One axle takes the torque of a toy's gear motor out to a crank on each side, 100,000 a year, and is fitted by the motor's supplier. Measured from the middle, it passes through an acetal output shaft 36 mm long with a 2.05 mm bore and mouths coned out to 2.9 mm, then through 2.3 mm holes in walls between 30 and 32.5 mm; the crank hubs lie from 33.5 to 43.5 mm, with bores of 2.05 mm that narrow to 1.9 mm in the last 1.6 mm and have a flat 0.5 mm off the axis over the outer 8.5 mm. Both cranks must point the same way, a leg plate sweeps just beyond 43.5 mm, the stall torque is 140 mN·m, and 20.5 N may press on either end at 45.75 mm.

The axle must slide through most of the output shaft yet end up fixed and centred in it. It is a 2 mm rod of steel C45 wire, 87 mm long, so it ends flush with the cranks and clear of the leg plate.

Near one mouth of the shaft a band 6 mm long is raised to 2.1 mm for a straight knurl. It is 0.05 mm tight in the bore, so only those 6 mm need force. Behind it a 2.9 mm collar seats in the coned mouth and stops the rod in the middle.

Each end has a flat 0.5 mm deep and 8.5 mm long. Both flats face the same way, which sets the cranks in phase and carries the torque. The root of a flat is the weakest section: 20.5 × 10.75 / 0.477 mm³ = 462 MPa, against 565 MPa for the drawn wire.

Heading forms the collar quickly and without waste. The flats are milled, both in one clamping so that they stay in line: pressed, they would displace a fifth of the wire's section and spread its sides, and the ends would no longer pass the 2.05 mm bores.

CAD program (build123d, mm):

```python
"""Drive axle. It slides through the output shaft, and only its last 6 are pressed; the knurl is drawn plain."""

from build123d import *

PLY = 2.5  # basswood model ply
INSIDE = 60  # between the walls
AXLE = 2
AXLE_FLAT, AXLE_FLAT_LENGTH = 0.5, 8.5  # clocks a crank 7 before it grips, and carries the torque
DRIVE_SEAT, DRIVE_KNURL = 2.1, 6  # straight knurl in the output shaft
COLLAR, COLLAR_RIM = 2.9, 0.2  # stops in the output shaft's mouth with the drive axle centred
CRANK_HUB = 10
CRANK_GAP = 1
LEAD_IN = 0.3
SHAFT_LENGTH = 36
CRANK_X = INSIDE / 2 + PLY + CRANK_GAP + CRANK_HUB  # outer face of the cranks
AXLE_LENGTH = 2 * CRANK_X
UP = (Align.CENTER, Align.CENTER, Align.MIN)


def make_idler_axle():
    """Along x, with a flat on top of each end."""
    with BuildPart() as axle:
        Cylinder(AXLE / 2, AXLE_LENGTH, rotation=(0, 90, 0))
        chamfer(axle.edges().filter_by(GeomType.CIRCLE), LEAD_IN)
        with Locations(*[(way * AXLE_LENGTH / 2, 0, AXLE / 2 - AXLE_FLAT) for way in (1, -1)]):
            Box(2 * AXLE_FLAT_LENGTH, AXLE, AXLE, align=UP, mode=Mode.SUBTRACT)
    return axle.part


def drive_seat():
    """The outline of the collar and of the knurled band ahead of it, from rod to rod: (x, radius)."""
    face = -SHAFT_LENGTH / 2
    root = face + (COLLAR - DRIVE_SEAT) / 2
    return [(face - COLLAR_RIM, AXLE / 2), (face - COLLAR_RIM, COLLAR / 2), (face, COLLAR / 2), (root, DRIVE_SEAT / 2),
            (root + DRIVE_KNURL, DRIVE_SEAT / 2), (root + DRIVE_KNURL + LEAD_IN, AXLE / 2)]


rod, seat = make_idler_axle(), drive_seat()
with BuildPart() as axle:
    add(rod)
    with BuildSketch():
        Polygon((seat[0][0], 0), (seat[-1][0], 0), *reversed(seat[1:]), align=None)
    revolve(axis=Axis.X)

result = axle.part
```
